We need the back and sides of an outdoor meter box, 330 mm wide and 121 deep, hung on a house wall. Heights count from the cover's lower edge. A bottom wall 327 x 114.5 lies at 4.5. A cap, 337 x 124.5 inside, sits with its underside at 336.5 and its skirt down to 324, 1.5 behind the back. A gutter drains through both sides above 313, in the front 9 mm.

The meter's axis is 65 left of centre, at 221. From it, M6 studs hold the meter's frame (x ±79; y -42 and 1), two line supports (131 and 195; 3.2 and 73.2) and an earthed neutral bar, 6 off the back (44 and 95; -69). Conduits of 2 and 2 1/2 in enter the back, 2 in each side. Keep 3.2 mm of air behind everything. Meters push and pull with 450 N. Yearly need: 60,000.

Back and sides are one U of 1.5 mm galvanised sheet from a progressive die, so the two long rear corners have no seam to leak or weld. Powder coat follows welding.

Tabs 86 mm long are bent inward at the top of each side, level with the cap's underside, to carry it. The back runs up to 333, so the cap's skirt laps it by 9 mm. The front corners are notched from 312.7 upward, 9.3 mm deep, for the gutter.

Five bosses pressed 5 mm backward take the wall screws. Behind the cap's skirt 5 - 1.5 = 3.5 mm of air remains. Two pads pressed 6 mm forward carry the neutral bar and stay bare, which bonds the box.

Knockouts are sheared through but for a tie and moved only 1.2 mm, so no opening exists until one is needed. The 450 N load is the weak point: I estimate 159 MPa beside a boss, below yield but above the 120 I prefer. It needs a test.

The model, in build123d:

```python
"""Body."""

from build123d import *

T, BEND_R = 1.5, 1.2
PLAY = 0.3  # between pieces that slide or drop into each other
WIDTH, WALL_TOP, HEIGHT = 330, 333, 338
DEPTH = 121
FLOOR_Y = 4.5
FLANGE = 16
TAB_Z = (10, 96)  # the sides' top tabs carry the cap
BOSS_D, BOSS_H, BOSS_HOLE = 14, 5, 7
BOSSES = [(-135, 45), (135, 45), (-135, 310), (98, 310), (35, 222)]  # one between the supports, one at the bridge
KNOCKOUT_H = 1.2  # a slug is sheared through all round but for its tie, and drawn as a plain step
KO_2 = 62.7
KO_2_HALF = 75.4
BACK_KNOCKOUTS, KNOCKOUT_Y = [(-80, KO_2), (10, KO_2_HALF)], 70
BOND_PAD_D, BOND_PAD_H = 22, 6  # bare pads under the neutral bar
M6 = 6
GUTTER_W = 9
GUTTER_H = 23.5
NOTCH_Y, NOTCH_Z = HEIGHT - T - GUTTER_H - PLAY, DEPTH - GUTTER_W - PLAY  # the gutter drains through both sides
METER_X, METER_Y = -65, 221
JAW_Y = 35.7
BRIDGE_STUDS = [(x, y) for x in (-79, 79) for y in (-42, 1)]
JAW_L = 20
BAR_W = 25
BUS_Y = JAW_Y + (BAR_W - JAW_L) / 2
NEAR_X = 131
FAR_X = 195
NEUTRAL_Y = -69
BOND_X = 44
GROUND_X = 95
SUPPORT_STUD_Y = (-35, 35)
BOND_STUDS = [(BOND_X, NEUTRAL_Y), (GROUND_X, NEUTRAL_Y)]
SUPPORT_STUDS = [(x, BUS_Y + y) for x in (FAR_X, NEAR_X) for y in SUPPORT_STUD_Y]
BOTTOM_W = WIDTH - 2 * T
FLIP = Rot(0, 180, 0)
UP = (Align.CENTER, Align.CENTER, Align.MIN)


def bent(path, t, r):
    """Section of a strip t thick along a centre line, with bends of inside radius r."""
    with BuildSketch() as section:
        with BuildLine():
            FilletPolyline(path, radius=r + t / 2) if len(path) > 2 else Line(path)
        trace(line_width=t)
    return section.sketch


def channel_path(width, height):
    """Centre line of a U in the enclosure's sheet, by its outside sizes."""
    x = (width - T) / 2
    return [(-x, height), (-x, T / 2), (x, T / 2), (x, height)]


def emboss(places, d, h):
    for sink, mode in ((0, Mode.ADD), (T, Mode.SUBTRACT)):
        with Locations([p * Pos(0, 0, -sink) for p in places]):
            Cone(d / 2 + h, d / 2, h, align=UP, mode=mode)


def half_shear(places, d, h, t=T):
    for sink, mode in ((0, Mode.ADD), (t, Mode.SUBTRACT)):
        with Locations([p * Pos(0, 0, -sink) for p in places]):
            Cylinder(d / 2, h, align=UP, mode=mode)


side, tab = (WIDTH - T) / 2, HEIGHT - 1.5 * T
with BuildPart() as body:
    with BuildSketch(Plane.XZ.offset(-FLOOR_Y)):
        add(bent(channel_path(WIDTH, DEPTH), T, BEND_R))
    extrude(amount=WALL_TOP - FLOOR_Y, dir=(0, 1, 0))
    with BuildSketch(Plane.XY.offset(TAB_Z[0])):
        add(bent([(side, WALL_TOP), (side, tab), (WIDTH / 2 - FLANGE, tab)], T, BEND_R))
        mirror(about=Plane.YZ)
    extrude(amount=TAB_Z[1] - TAB_Z[0], dir=(0, 0, 1))
    with Locations((0, NOTCH_Y, NOTCH_Z)):
        Box(WIDTH, GUTTER_H, DEPTH, align=(Align.CENTER, Align.MIN, Align.MIN), mode=Mode.SUBTRACT)
    emboss([Pos(p) * FLIP for p in BOSSES], BOSS_D, BOSS_H)
    with Locations(BOSSES):
        Hole(BOSS_HOLE / 2)
    emboss([Pos(METER_X + x, METER_Y + y, T) for x, y in BOND_STUDS], BOND_PAD_D, BOND_PAD_H)
    with Locations([(METER_X + x, METER_Y + y) for x, y in BRIDGE_STUDS + SUPPORT_STUDS + BOND_STUDS]):
        Hole(M6 / 2)
    for x, d in BACK_KNOCKOUTS:
        half_shear([Pos(x, KNOCKOUT_Y, T)], d, KNOCKOUT_H)
    half_shear([Pos(s * BOTTOM_W / 2, KNOCKOUT_Y, DEPTH / 2) * Rot(0, -90 * s, 0) for s in (-1, 1)], KO_2, KNOCKOUT_H)

result = body.part
```
